- Sets the magnetic gap in the three-phase filter inductor of a flywheel UPS. One lies at each end of the three core limbs, between limbs and yoke.
- Datum is the gap's centre. The limbs are 110 mm long and 140 mm across, centred at -230, 0 and +230 mm. The yoke is 570 x 140 mm.
- Each limb carries eight turns at 903 A, 60 Hz. About 75 µH per phase is wanted.
- The coils' formers stand on the lower one. Their walls run from 0.5 to 4.5 mm outside each limb's faces. At the foot of each a collar, 12 mm high, reaches 18 mm outside them and carries the coil.
- Four 10 mm tie rods pass at ±92 mm across and ±115 mm along.
- Indoors, in cooling air that enters at up to 40 °C.
- 200 a year.

The inductance sets the thickness. With two gaps of 8 mm in each limb, 4π x 10⁻⁷ x 8² x 0.0154 m² / 0.016 m gives 77 µH, but that leaves out the field that bulges past the limbs' edges. With the gap added to both sides of the limb's section, 118 x 148 mm, it is about 88 µH, 17% over the 75 asked for. So the plate as drawn is too thin. Before it is made it must go to 9.5 mm, which gives 76 µH by the same sum, and the limbs and formers must be 3 mm shorter to keep the core's height.

The gap must be neither magnetic nor conducting, since the field that crosses it would drive eddy currents in a metal plate. I cut it from glass-epoxy laminate, 8 mm thick as drawn. At the current's peak of 1,277 A the gap sees 0.8 T, which pulls limb and yoke together with about 3.9 kN. Over a limb's face that is only 0.26 MPa.

One plate spans all three limbs, so they share one thickness and there is one piece to place. At 582 x 152 mm it stands 6 mm proud of the yoke all round. The formers' walls reach 4.5 mm beyond the limbs, so it lies under their full thickness. Their collars reach 18 mm and overhang its outer edges by 12 mm. The middle limb's collar does so on two sides of 110 mm, and even 400 N at its lip, more than a coil weighs, bends its 12 mm height with only 0.9 MPa. The tie rods still pass 11 mm clear of its long edges.

The model, in build123d:

```python
"""Filter core gap. The origin is the centre of its underside, half its thickness below the gap's centre; its length runs along y."""

from build123d import *

LIMB = 110
LIMB_PITCH = 230
CORE_GAP = 8
YOKE_L = 2 * LIMB_PITCH + LIMB
GAP_LEDGE = 6
FILTER_STACK = 140


def pads(points, w, h, r, z0, z1, plane=Plane.XY, mode=Mode.ADD):
    with BuildSketch(plane.offset(z0)) as outline:
        with Locations(*points):
            RectangleRounded(w, h, r) if r else Rectangle(w, h)
    extrude(outline.sketch, z1 - z0, mode=mode)


def slab(w, h, z0, z1, r=0):
    pads([(0, 0)], w, h, r, z0, z1)


stack = FILTER_STACK + 2 * GAP_LEDGE
width = YOKE_L + 2 * GAP_LEDGE
height = CORE_GAP

with BuildPart() as packet:
    slab(stack, width, 0, height)

result = packet.part
```
